Design the piece that ties motor and gear together in a robot's wrist joint. Heights run from the gear's mounting face toward the motor.
- Gear: Ø70 outside. Only its ring from Ø54 to Ø70 may be clamped; further in it flexes and needs air. Its Ø35 bore is free down to -16, but for the Ø22 hub that the shaft seal runs on. Eight M3 screws on Ø64, the first at 22.5°, and two M2 at 90° and 270° hold it.
- Shaft bearing 17 x 26 x 5 from -4.5 to 0.5, fitted from the gear's side and held both ways; shaft seal 22 x 28 x 4 from -11 to -7.
- Stator Ø48, bonded, its stack from 9.5 to 23.5, windings 5 mm longer each way.
- Rear plate: seat at 31, centred in the stator's bore, with six M2.5 screws on Ø52.8, at 0°, 180° and 45° either side of both.
- Arm link: Ø73 bore, ledge at 6 with a Ø58.8 opening; the M3 screws come through it.
- 36 Nm peak; grease must stay at the gear.
- 1,800 a year.

Rotor and stator run close together, so stator bore and bearing seat belong in one piece. It is turned from 6061-T6 bar, then drilled and tapped.

The flange, Ø72.9, sits between gear and ledge. A lip 2 mm deep centres the gear on its Ø70 outside. Inside Ø54 the face is cut back 1 mm, so the flexing part stays free. The peak torque puts only 36 Nm / (0.032 m x 8) = 141 N on each M3 screw.

A nose of Ø31 reaches into the gear and holds the bearing against a shoulder, with a groove for a retaining ring in front. The seal's seat, Ø28, is wider than the bearing's, so the bearing passes through it. One O-ring groove in the face keeps grease in, and another round the rim seals against the link.

Behind the flange a Ø58 sleeve clears the ledge by 0.4 mm. Its 5 mm wall takes the M2.5 threads, and a step at Ø46 stops the stator.

CAD program (FreeCAD, mm):

```python
"""Motor housing small. z runs toward the motor, and the gear's mounting face lies at z = -24."""

import math
import FreeCAD as App
import Part
from FreeCAD import Vector

MODULE_PLAY = 0.1  # play of a whole joint module in its housing, off the module's diameter
H7 = 0.01  # a seat, over its bearing's outside
EDGE = 0.3  # broken edge
LEAD = 0.5  # lead-in chamfer
GAP = 0.5  # running gap between two links
PITCH = {2: 0.4, 2.5: 0.45, 3: 0.5, 4: 0.7, 6: 1, 8: 1.25}
CLEAR = {2: 2.4, 2.5: 2.9, 3: 3.4, 4: 4.5, 8: 9}
HEAD = {2: 3.8, 2.5: 4.5, 3: 5.5, 4: 7, 8: 13}  # ISO 4762
MODULE_ANGLES = (90, 270)
POST_ANGLES, PLATE_ANGLES = (45, 135, 225, 315), (0, 180)
PILOT = 1.5
GEAR_LIP = 2
RELIEF = 1
FACE_GROOVE = (1.5, 0.75)
RING_GROOVE = 0.5


class Small:
    """J4 to J6, laid out like the large joint."""

    mouth_r = 37
    # hat-type strain wave gear, size 14
    gear_r, gear_back = 35, -24
    boss_r = 27
    gear_circle, gear_count = 32, 8
    gear_screw, module_screw = (3, 20), (2, 10)
    adapter, nose_r, cord = 6, 15.5, 1
    bearing, seal = (17, 26, 5), (22, 28, 4)  # 6803
    bearing_at, retainer, motor_floor = -28.5, 0.55, -21
    stator_r, stack_at, stack, winding = 24, -14.5, 14, 5
    sleeve_r, post_circle, post = 29, 26.4, 2.5


s = Small

# the stack along the axis, from the output to the drive board
s.module_r = s.mouth_r - GAP
s.lip_at = s.gear_back - GEAR_LIP
s.face_groove_r = s.boss_r + 1.5
s.adapter_back = s.gear_back + s.adapter
s.module_seat = s.adapter_back - s.module_screw[0] - 0.4
s.bearing_seat, s.bearing_back = (s.bearing[1] + H7) / 2, s.bearing_at + s.bearing[2]
s.seal_back = s.bearing_at - 2.5
s.nose = s.seal_back - s.seal[2]
s.stack_end = s.stack_at + s.stack
s.sleeve_end = s.stack_end + s.winding + PILOT + 1


def around(r, angles, z=0):
    """Places on a circle."""
    return [Vector(r * math.cos(math.radians(a)), r * math.sin(math.radians(a)), z) for a in angles]


def ring_angles(count, start=None):
    return [(180 / count if start is None else start) + k * 360 / count for k in range(count)]


def gear_angles(s):
    return ring_angles(s.gear_count)


def broken(points):
    """An outline of (r, z) from corners (r, z) and chamfered corners (r, z, chamfer)."""
    outline = []
    for before, (r, z, *size), after in zip([points[-1], *points], points, [*points[1:], points[0]]):
        for other in (before, after) if size else ():
            share = size[0] / math.dist((r, z), other[:2])
            outline.append((r + (other[0] - r) * share, z + (other[1] - z) * share))
        outline += [] if size else [(r, z)]
    return outline


def turned(points):
    """A turned piece."""
    corners = [Vector(r, 0, z) for r, z in broken(points)]
    face = Part.Face(Part.makePolygon(corners + corners[:1]))
    return face.revolve(Vector(0, 0, 0), Vector(0, 0, 1), 360)


def ring(inner, outer, low, high):
    return turned([(inner, low), (outer, low), (outer, high), (inner, high)])


def drill(shape, places, d, depth):
    return shape.cut([Part.makeCylinder(d / 2, depth, p - Vector(0, 0, depth)) for p in places])


def core_depth(d, depth):
    return depth + 2 * PITCH[d]


def tap(shape, places, d, depth):
    """Blind tapped holes, with their core holes."""
    shape = drill(shape, places, d, depth)
    return drill(shape, places, d - PITCH[d], core_depth(d, depth))


def rim_groove(s):
    """Seat radius, groove radius, start and width of the seal between motor housing and housing."""
    return s.module_r, s.module_r - 0.8 * s.cord, s.gear_back + 0.9, 1.35 * s.cord


def retainer_groove(s):
    """The same of the front bearing's retaining ring."""
    return s.bearing_seat, s.bearing_seat + RING_GROOVE, s.bearing_at - s.retainer - 0.05, s.retainer + 0.05


def motor_housing_outline(s):
    rim, seal, shoulder = s.module_r - MODULE_PLAY / 2, s.seal[1] / 2, s.bearing[1] / 2 - 1.25
    return [(seal, s.nose, LEAD), (s.nose_r, s.nose, EDGE), (s.nose_r, s.lip_at), (rim, s.lip_at, EDGE), (rim, s.adapter_back, LEAD),
            (s.sleeve_r, s.adapter_back), (s.sleeve_r, s.sleeve_end, EDGE), (s.stator_r, s.sleeve_end, EDGE), (s.stator_r, s.stack_at), (s.stator_r - 1, s.stack_at),
            (s.stator_r - 1, s.motor_floor), (shoulder, s.motor_floor, EDGE), (shoulder, s.bearing_back), (s.bearing_seat, s.bearing_back), (s.bearing_seat, s.seal_back, EDGE), (seal, s.seal_back)]


def gear_recess_outline(s):
    """It centres and clamps the flexspline by its thick boss alone, and leaves tube and diaphragm free."""
    floor = s.gear_back + RELIEF
    return [(s.nose_r, s.lip_at), (s.gear_r + EDGE, s.lip_at), (s.gear_r, s.lip_at + EDGE), (s.gear_r, s.gear_back), (s.boss_r, s.gear_back), (s.boss_r, floor), (s.nose_r, floor)]


def post_thread(s):
    return 2.5 * s.post + 1


part = turned(motor_housing_outline(s))
part = part.cut(turned(gear_recess_outline(s)))
wide, deep = FACE_GROOVE
part = part.cut(ring(s.face_groove_r - wide / 2, s.face_groove_r + wide / 2, s.gear_back, s.gear_back + deep))
for seat, floor, start, wide in (rim_groove(s), retainer_groove(s)):
    part = part.cut(ring(min(seat, floor), max(seat, floor), start, start + wide))
part = drill(part, around(s.gear_circle, gear_angles(s), s.adapter_back), CLEAR[s.gear_screw[0]], s.adapter)
part = drill(part, around(s.gear_circle, MODULE_ANGLES, s.adapter_back), CLEAR[s.module_screw[0]], s.adapter)
part = drill(part, around(s.gear_circle, MODULE_ANGLES, s.adapter_back), HEAD[s.module_screw[0]] + 0.5, s.adapter_back - s.module_seat)
part = tap(part, around(s.post_circle, POST_ANGLES + PLATE_ANGLES, s.sleeve_end), s.post, post_thread(s))

result = part.removeSplitter()
Part.show(result)
```
